A table slides at up to 1 m/s along a linear module, astride a fixed cover. This part goes on each end of the table, fills the gap above the cover and pushes loose things aside. Heights are from the module's underside.

- Fixed cover: flat top 52 mm wide at height 84, sloping to 89 mm wide at 76, then vertical sides. It must not be touched.
- Module walls: top at height 72.
- Table end: 102 mm wide, top at height 105, with two M3 threads at ±15 mm, height 95.
- Ahead of the table there are 18 mm before screw heads on the fixed cover, at the very end of an overrun.
- It must come off from the front with a hexagon key.
- Only light knocks; dry indoor air.
- Volume: 720 a year.

The shape is a hood with a tunnel that follows the fixed cover. At 720 a year one mould pays, and ABS stands light knocks, so I injection mould it.

Everything draws along the travel. The mould parts on the face that meets the table, and the outside and the hollow have 1° of draft. The top and front walls are 2 mm. Solid feet on the cheeks, below height 78, would be up to 4.7 mm thick, over twice those walls, and would sink. So the hollow runs on down into each cheek to height 76, 1.2 mm wide at the table, with 2 mm of wall outside it and 1.5 mm inside.

The tunnel keeps about 1.8 mm from the cover, close enough to push a loose screw ahead without rubbing. The cheeks reach down to height 74, 2 mm above the module's walls. The part is 17 mm long, and its top slopes at about 47° so that things slide off.

Each M3 screw sits in a recess from the front, on a seat 4 mm from the table. A boss on a rib carries it, so the wall there isn't a solid lump that would sink.

The part in CadQuery (millimetres):

```python
"""Slider cover. The sloped nose on each end of a wide table, moulded along x."""

import math

import cadquery as cq

CLEAR = {3: 3.4, 4: 4.5, 5: 5.5, 6: 6.6, 8: 9, 20: 20.3, 25: 25.3}  # ISO 273 medium; close for the conduit threads
COUNTERBORE = {3: 6, 4: 7.5, 5: 9, 6: 11}  # for ISO 4762 heads
SKIN = 2  # wall of this part
WIPER, WIPER_SCREW = 17, (4, 15, 95)  # slider cover: its length, and the seat of its screws
WIPER_SPAN, WIPER_GAP, DRAFT = (74, 103), 1.8, 1  # its lower and upper edge; room over the long cover; degrees


class Wide:
    """The 110 mm section of X, Y and the support."""
    half = 55
    crown, flat, cover_half, eave = 84, 26, 44.5, 76
    wing = (46, 51)


def both(half, middle=0):
    return (middle - half, middle + half)


def mirrored(right):
    """A whole outline from its right half, given from the bottom up."""
    return [*right, *((-y, z) for y, z in reversed(right))]


def drafted(points, radius):
    """A rounded section across the module, drawn out along x with the mould's draft."""
    foot = cq.Wire.makePolygon([cq.Vector(0, y, z) for y, z in points], close=True)
    foot = foot.fillet2D(radius, foot.Vertices())
    tip = foot.offset2D(-WIPER * math.tan(math.radians(DRAFT)), "intersection")[0]
    tip = tip.moved(cq.Location(cq.Vector(WIPER, 0, 0)))
    return cq.Workplane(obj=cq.Solid.makeLoft([foot, tip]))


def cones(x, r1, r2):
    """A cone along x at each screw, widening toward the front."""
    _, y, z = WIPER_SCREW
    return [cq.Solid.makeCone(r1, r2, WIPER, cq.Vector(x, side, z), cq.Vector(1, 0, 0)) for side in both(y)]


def nose_side(inset):
    """The slider cover's front and slope, seen from the side."""
    side = (
        cq.Workplane("XZ")
        .polyline([(-10, 0), (WIPER, 0), (WIPER, Wide.crown + 6), (-10, Wide.crown + 35)])
        .close()
    )
    if inset:
        side = side.offset2D(-inset)
    return side.extrude(Wide.half, both=True).edges("|Y").edges(">X").fillet(3 - inset)


def nose_outside():
    a, (low, high) = Wide, WIPER_SPAN
    tunnel = [(a.flat, a.crown + WIPER_GAP), (a.cover_half + WIPER_GAP, a.eave + WIPER_GAP), (a.cover_half + WIPER_GAP, low)]
    return drafted(mirrored([*tunnel, (a.wing[1], low), (a.wing[1], high)]), 1).intersect(nose_side(0))


def nose_hollow():
    """Leaves walls of 1.5 to 2 mm, down to the cheeks' feet, and a boss on a rib for each screw"""
    a, rise = Wide, WIPER_GAP + SKIN
    side, low, high = a.wing[1] - SKIN, WIPER_SPAN[0] + SKIN, WIPER_SPAN[1] - SKIN
    inside = a.cover_half + WIPER_GAP + 1.5  # from here to side, the hollow runs down into the cheek's foot
    section = mirrored([(a.flat, a.crown + rise), (inside, a.eave + rise - 1), (inside, low), (side, low), (side, high)])
    hollow = drafted(section, 0.5).intersect(nose_side(SKIN))
    for boss in cones(0, 4.8, 5.1):
        hollow = hollow.cut(cq.Workplane(obj=boss))
    height = high - WIPER_SCREW[2]
    for y in both(WIPER_SCREW[1]):
        rib = (
            cq.Workplane("YZ", origin=(0, y, WIPER_SCREW[2] + height / 2))
            .rect(2 * 0.7, height)
            .workplane(offset=WIPER)
            .rect(2 * 1, height)
            .loft()
        )
        hollow = hollow.cut(rib)
    return hollow


nose = nose_outside().cut(nose_hollow())

screws = (
    cq.Workplane("YZ", origin=(WIPER_SCREW[0], 0, 0))
    .pushPoints([(y, WIPER_SCREW[2]) for y in both(WIPER_SCREW[1])])
    .circle(CLEAR[3] / 2)
    .extrude(-WIPER)
)
nose = nose.cut(screws)
for head in cones(WIPER_SCREW[0], COUNTERBORE[3] / 2, COUNTERBORE[3] / 2 + 0.3):
    nose = nose.cut(cq.Workplane(obj=head))

result = nose
```
